Needed: a cover that keeps fingers out of a sausage stuffer's gears, and grease off the user. The datum is the middle of its open underside.

- It fits between two sheet uprights, 184 mm apart and 140 mm deep, whose tops are 117 mm up.
- M4 screws come through each upright from outside, 58 mm to front and rear, 13 and 104 mm up.
- A 1 mm plate closes the underside, held by M4 screws from below at 72 mm to the sides and 58 mm to front and rear.
- A 28 mm round rack rises through the middle of the top. Its plastic bush has a 39 mm flange, with its upper face 116 mm up, which the cover must keep down.
- The cover is lowered over the finished drive. A 67 mm gear, on a cross shaft 22.6 mm behind the middle, lies 42 to 56 mm to the right.
- No spanner reaches inside once it is on.
- Splashed and wiped daily; 2,000 a year.

It carries little load, so 1 mm 304 will do, laser cut and bent. Front, top and back are one strip. Flanges 20 mm wide turn in at the sides and lie flat on the uprights, and lips turn in along the bottom for the closing plate.

A 1 mm sheet holds little more than one turn of an M4 thread, and nobody can hold a nut inside. So all twelve screw holes are 5.4 mm, for nuts clinched in beforehand.

The hole in the top is 38 mm. The rack passes with 5 mm all round, but the bush's 39 mm flange is caught under its edge.

The bottom lips have to pass the gear, which reaches 56 mm behind the middle. Between the screws they are only 7 mm wide, so their edge is at 63 mm and clears it by 7. At the four corners they widen to 20 mm to hold the nuts.

The model, in CadQuery:

```python
"""Gear cover. The origin is in the middle of the open underside."""

import cadquery as cq

UPRIGHT_X, UPRIGHT_Y, TOP_Z = 92, 70, 565  # inner face, half depth, top edge
COVER_T, COVER_R, COVER_Z = 1, 1, 448
COVER_FLANGE, COVER_LIP = 20, 7  # side flanges and bottom lips
COVER_SCREW_Y, SIDE_SCREW_Z, UNDER_SCREW_X = 58, (461, 552), 72
EAR_W, COVER_RELIEF, CLINCH_HOLE = 28, 1, 5.4
RACK_HOLE = 38
UP = (True, True, False)

corner, height = COVER_T + COVER_R, TOP_Z - COVER_Z
panel, edge = UPRIGHT_X - corner, UPRIGHT_Y - COVER_FLANGE

# front, top and back
cover = (
    cq.Workplane("XY", origin=(0, 0, corner))
    .box(2 * panel, 2 * UPRIGHT_Y, height - corner, centered=UP)
    .edges("|X and >Z")
    .fillet(corner)
    .faces("<Z or <X or >X")
    .shell(-COVER_T)
)
top = cq.Workplane("XY", origin=(0, 0, height - COVER_T)).box(
    2 * UPRIGHT_X, 2 * (UPRIGHT_Y - corner - COVER_RELIEF), COVER_T, centered=UP
)
cover = cover.union(top).faces(">Z").workplane(origin=(0, 0, height)).hole(RACK_HOLE)

# the space between the flanges and between the lips
between = cq.Workplane("XY").box(4 * UPRIGHT_X, 2 * edge, 4 * height)

# side flanges
flanges = (
    cq.Workplane("XY", origin=(0, 0, corner + COVER_RELIEF))
    .box(2 * UPRIGHT_X, 2 * UPRIGHT_Y, height - 2 * (corner + COVER_RELIEF), centered=UP)
    .edges("|Z")
    .fillet(corner)
    .faces("<Z or >Z")
    .shell(-COVER_T)
    .cut(between)
)

# bottom lips
lips = (
    cq.Workplane("XY")
    .box(2 * (panel - COVER_RELIEF), 2 * UPRIGHT_Y, 2 * corner, centered=UP)
    .edges("|X and <Z")
    .fillet(corner)
    .faces(">Z or <X or >X")
    .shell(-COVER_T)
    .cut(between)
)
cover = cover.union(flanges).union(lips)

# the lips are cut back to pass the large gear
gear_opening = (
    cq.Workplane("XY")
    .rect(2 * (panel - EAR_W), 2 * (UPRIGHT_Y - COVER_LIP))
    .extrude(COVER_T)
    .edges("|Z")
    .fillet(corner)
)
under_holes = (
    cq.Workplane("XY")
    .rarray(2 * UNDER_SCREW_X, 2 * COVER_SCREW_Y, 2, 2)
    .circle(CLINCH_HOLE / 2)
    .extrude(COVER_T)
)
side_holes = (
    cq.Workplane("YZ")
    .pushPoints([(y, z - COVER_Z) for z in SIDE_SCREW_Z for y in (-COVER_SCREW_Y, COVER_SCREW_Y)])
    .circle(CLINCH_HOLE / 2)
    .extrude(UPRIGHT_X, both=True)
)

result = cover.cut(gear_opening).cut(under_holes).cut(side_holes)
```
